The nose of a robotic mower's plastic skirt needs protection where it meets walls, pots and table legs.

- Skirt outline at its lower edge, as control points of a smooth curve, in mm behind the foremost point and to each side: (0, 0), (0, 50), (4, 120), (14, 182), (51, 226), (108, 238), (188, 240).
- The skirt's lower edge is 40 mm above the ground, its upper shoulder 106 mm, where it lies up to 4 mm further in. Wall 4.1 mm.
- Holes of 8 mm, 74 mm above the ground: four facing forward at ±45 and ±135 mm from the middle, and one in each flank 113 mm behind the foremost point.
- Nothing may hang below the skirt.
- Mower 13.7 kg, 0.46 m/s, many touches a day.
- Sun, rain, frost; replaceable without opening the mower.
- 20,000 a year.

Each full-speed touch brings ½ × 13.7 × 0.46² = 1.45 J, so I want rubber in front of the skirt and not a second hard shell. EPDM keeps its spring in sun and frost.

The band follows the skirt from its lower edge to just under the shoulder. It is a solid wedge. At the nose it stands out 14 mm at the bottom and 7 mm near the top, so low edges meet the thickest rubber. Toward the flanks, where touches are glancing, it thins to under half of that. Its ends are cut on a slant.

Six pegs moulded with the band push into the skirt's holes, so there are no screws to rust or mark furniture. Their barbs widen from 8 to 9.6 mm behind the wall. The outer nose pegs have longer shanks, because the wall runs obliquely there. The mould opens along the front pegs, and the flank pegs strip out because the rubber bends. How firmly the barbs hold is to be tested.

CAD program (build123d, mm):

```python
"""Bumper. Origin on the ground, 498 mm behind the skirt's foremost point; x forward, y to the left, z up."""

import math
from functools import cache
from build123d import *

SIDES = (-1, 1)
SKIRT_WALL = 4.1
HEM_Z = 40
BELT_Z = 121
LEDGE = 11
SKIRT_ROWS = [  # hem (x, y), waist, shoulder, seam
    ((-169, 0), (-165, 0, 178), (-145, 0, 211), (-133, 0, 222)),
    ((-169, 50), (-165, 50, 178), (-145, 50, 211), (-133, 50, 222)),
    ((-169, 140), (-165, 138, 178), (-145, 135, 212), (-133, 130, 224)),
    ((-168, 208), (-164, 205, 178), (-145, 197, 217), (-132, 188, 230)),
    ((-156, 257), (-152, 253, 178), (-129, 241, 225), (-118, 230, 239)),
    ((-109, 280), (-108, 276, 178), (-93, 263, 232), (-88, 252, 245)),
    ((-50, 280), (-50, 277, 178), (-50, 269, 232), (-49, 259, 245)),
    ((10, 280), (10, 277, 178), (8, 271, 232), (11, 261, 246)),
    ((62, 280), (64, 277, 165), (70, 271, 226), (78, 261, 239)),
    ((95, 280), (98, 277, 135), (101, 271, 197), (112, 261, 209)),
    ((135, 279), (138, 276, 102), (144, 270, 154), (156, 259, 169)),
    ((172, 277), (176, 274, 76), (182, 269, 114), (196, 256, 129)),
    ((198, 269), (200, 267, 72), (203, 263, 97), (215, 249, 108)),
    ((218, 251), (219, 249, 72), (221, 246, 103), (230, 236, 119)),
    ((246, 242), (246, 241, 72), (246, 239, 106), (248, 230, BELT_Z)),
    ((310, 240), (310, 239, 72), (310, 237, 106), (311, 229, BELT_Z)),
    ((390, 238), (390, 237, 72), (389, 235, 106), (386, 227, BELT_Z)),
    ((447, 226), (446, 225, 72), (445, 223, 106), (441, 215, BELT_Z)),
    ((484, 182), (483, 181, 72), (481, 180, 106), (474, 175, BELT_Z)),
    ((494, 120), (493, 120, 72), (490, 119, 106), (483, 117, BELT_Z)),
    ((498, 50), (497, 50, 72), (494, 50, 106), (487, 50, BELT_Z)),
    ((498, 0), (497, 0, 72), (494, 0, 106), (487, 0, BELT_Z))]
BUMPER_END, BUMPER_OUT = [(347, 35), (385, 110)], (6, 14)
BUMPER_PEGS, WING_PEG_X, PEG_Z, PEG_D = (-135, -45, 45, 135), 385, 74, 8


def winding(corners):
    return math.copysign(1, sum(a[0] * b[1] - b[0] * a[1] for a, b in zip(corners, corners[1:] + corners[:1])))


def grown(corners, by, z=0.0):
    """The corners (x, y) or (x, y, radius) of a polygon that is grown all round: each as its point and its radius."""
    points, hand, moved = [Vector(c[0], c[1], z) for c in corners], winding(corners), []
    for k, (corner, point) in enumerate(zip(corners, points)):
        a, b = (point - points[k - 1]).normalized(), (points[(k + 1) % len(points)] - point).normalized()
        r = max(corner[2] + by * hand * math.copysign(1, a.cross(b).Z), 0.3) if len(corner) > 2 and corner[2] else 0
        moved.append((point + Vector(a.Y + b.Y, -a.X - b.X) * (by * hand / (1 + a.dot(b))), r))
    return moved


def outline(corners, z=0.0, grow=0.0):
    """A polygon at height z with rounded corners, grown all round by grow."""
    points, marks = [Vector(c[0], c[1], z) for c in corners], []
    for k, (point, r) in enumerate(grown(corners, grow, z)):
        a, b = (points[k] - points[k - 1]).normalized(), (points[(k + 1) % len(points)] - points[k]).normalized()
        half = math.acos(max(-1, min(1, a.dot(b)))) / 2
        marks.append((point - a * r * math.tan(half), point + (b - a).normalized() * r * (1 / math.cos(half) - 1), point + b * r * math.tan(half)) if r else (point,))
    edges = []
    for mark, following in zip(marks, marks[1:] + marks[:1]):
        if len(mark) == 3:
            edges.append(Edge.make_three_point_arc(*mark))
        if (following[0] - mark[-1]).length > 1e-5:
            edges.append(Edge.make_line(mark[-1], following[0]))
    face = Face(Wire(edges))
    return face if winding(corners) > 0 else -face


def section(corners, y=0.0, grow=0.0):
    """The same in side view: corners are (x, z), or (radius, z) for a revolve."""
    return Plane.XZ * outline(corners, -y, grow)


def ring(rows, column, z=None):
    return [Vector(*row[column]) if z is None else Vector(*row[column][:2], z) for row in rows]


def raised(points, by):
    return [p + Vector(0, 0, by) for p in points]


def heading(points, k):
    if k in (0, len(points) - 1):
        return Vector(0, 1 if k == 0 else -1, 0)
    return ((points[k] - points[k - 1]).normalized() + (points[k + 1] - points[k]).normalized()).normalized()


def inset(points, by):
    """The ring drawn in, level."""
    return [p + heading(points, k).cross(Vector(0, 0, 1)).normalized() * by for k, p in enumerate(points)]


def lining(rings, wall):
    """The rings of the inner skin; the first stays level with the outer one."""
    inner = []
    for j, points in enumerate(rings):
        row = []
        for k, p in enumerate(points):
            normals = [heading(points, k).cross(b[k] - a[k]).normalized() for a, b in zip(rings[max(j - 1, 0):j + 1], rings[max(j - 1, 0) + 1:j + 2])]
            way = sum(normals, Vector()) if j else Vector(normals[0].X, normals[0].Y, 0)
            row.append(p + way * (wall / way.dot(normals[0])))
        inner.append(row)
    return inner


def blend(a, b, c, steps):
    """Rings along the parabola that leaves a toward b and arrives at c."""
    return [[p * (1 - t) ** 2 + q * (2 * t * (1 - t)) + r * t ** 2 for p, q, r in zip(a, b, c)] for t in (k / steps for k in range(steps + 1))]


def rail(points, side):
    spans = len(points) - 3
    return Edge.make_bspline([(p.X, side * p.Y, p.Z) for p in points], [0, 0, 0, *range(spans + 1), spans, spans, spans], 3)


def hoop(*runs, caps=()):
    """A solid from runs of rings: each run is one smooth skin, and a ruled band leads from its last ring to the next run."""
    bands = [run for run in runs if len(run) > 1] + [[a[-1], b[0]] for a, b in zip(runs, runs[1:] + (() if caps else runs[:1])) if a[-1] is not b[0]]
    faces = [face for band in bands for side in SIDES for face in Shell.make_loft([Wire([rail(points, side)]) for points in band], ruled=len(band) == 2).faces()]
    solid = Solid(Shell(faces + [Face(Wire([rail(points, side) for side in SIDES])) for points in caps]))
    return solid.fix()


def skirt_rings():
    hem, waist, shoulder, seam = ring(SKIRT_ROWS, 0, HEM_Z), *(ring(SKIRT_ROWS, k) for k in (1, 2, 3))
    belly = [w + (w - h).normalized() * (0.3 * (s - w).length) for h, w, s in zip(hem, waist, shoulder)]
    return [hem, *blend(waist, belly, shoulder, 4), seam]


def skirt_runs(rings):
    return [rings[0]], rings[1:6]


def back(runs):
    return [run[::-1] for run in runs[::-1]]


@cache
def skirt_skin():
    outer = skirt_rings()
    inner = lining(outer, SKIRT_WALL)
    ledge = inset(outer[-1], LEDGE)
    under = [a + (b - a) * ((top.Z - SKIRT_WALL - a.Z) / (b.Z - a.Z)) for a, b, top in zip(inner[-2], inner[-1], outer[-1])]
    return hoop(*skirt_runs(outer), [outer[-1]], [ledge], [raised(inset(ledge, 0.3), 0.3 - SKIRT_WALL)], [under], *back(skirt_runs(inner)))


def peg_axes():
    """From outside, along each peg of the bumper: four in the nose and one in each wing."""
    return [Axis((530, y, PEG_Z), (-1, 0, 0)) for y in BUMPER_PEGS] + [Axis((WING_PEG_X, s * 310, PEG_Z), (0, -s, 0)) for s in SIDES]


def peg_seat(axis):
    return min((point for face in skirt_skin().faces() for point, _ in face.find_intersection_points(axis)), key=lambda point: (point - axis.position).length)


def bumper_rings():
    hem, waist, shoulder = ring(SKIRT_ROWS, 0, HEM_Z), ring(SKIRT_ROWS, 1), ring(SKIRT_ROWS, 2)
    front = [max(0.45, min(1, (p.X - 300) / 190)) for p in hem]
    out = lambda points, by: [p + (q - p) * f for p, q, f in zip(points, inset(points, -by), front)]
    top = raised(shoulder, -1)
    return [inset(hem, -0.15), out(hem, BUMPER_OUT[1]), raised(out(shoulder, BUMPER_OUT[0] + 2), -7), inset(top, -2), inset(top, -0.5), inset(waist, -0.15)]


@cache
def make_bumper():
    """Rubber band round the nose; six barbed pegs hold it in the skirt."""
    pegs = []
    for axis in peg_axes():
        clear = SKIRT_WALL + 0.4 + (abs(axis.position.Y) / 80 if axis.direction.X else 0.6)
        with BuildPart(Plane.XY) as peg:
            revolve(section([(0, -3), (PEG_D / 2, -3), (PEG_D / 2, clear), (PEG_D / 2 + 0.8, clear), (PEG_D / 2 - 1, clear + 5), (0, clear + 5)]))
        pegs.append(Plane(peg_seat(axis), z_dir=axis.direction) * peg.part)
    with BuildPart() as bumper:
        add(hoop(*([points] for points in bumper_rings())))
        extrude(section([*BUMPER_END, (600, 110), (600, 35)]), 300, both=True, mode=Mode.INTERSECT)
        add(pegs)
    return bumper.part


result = make_bumper()
```
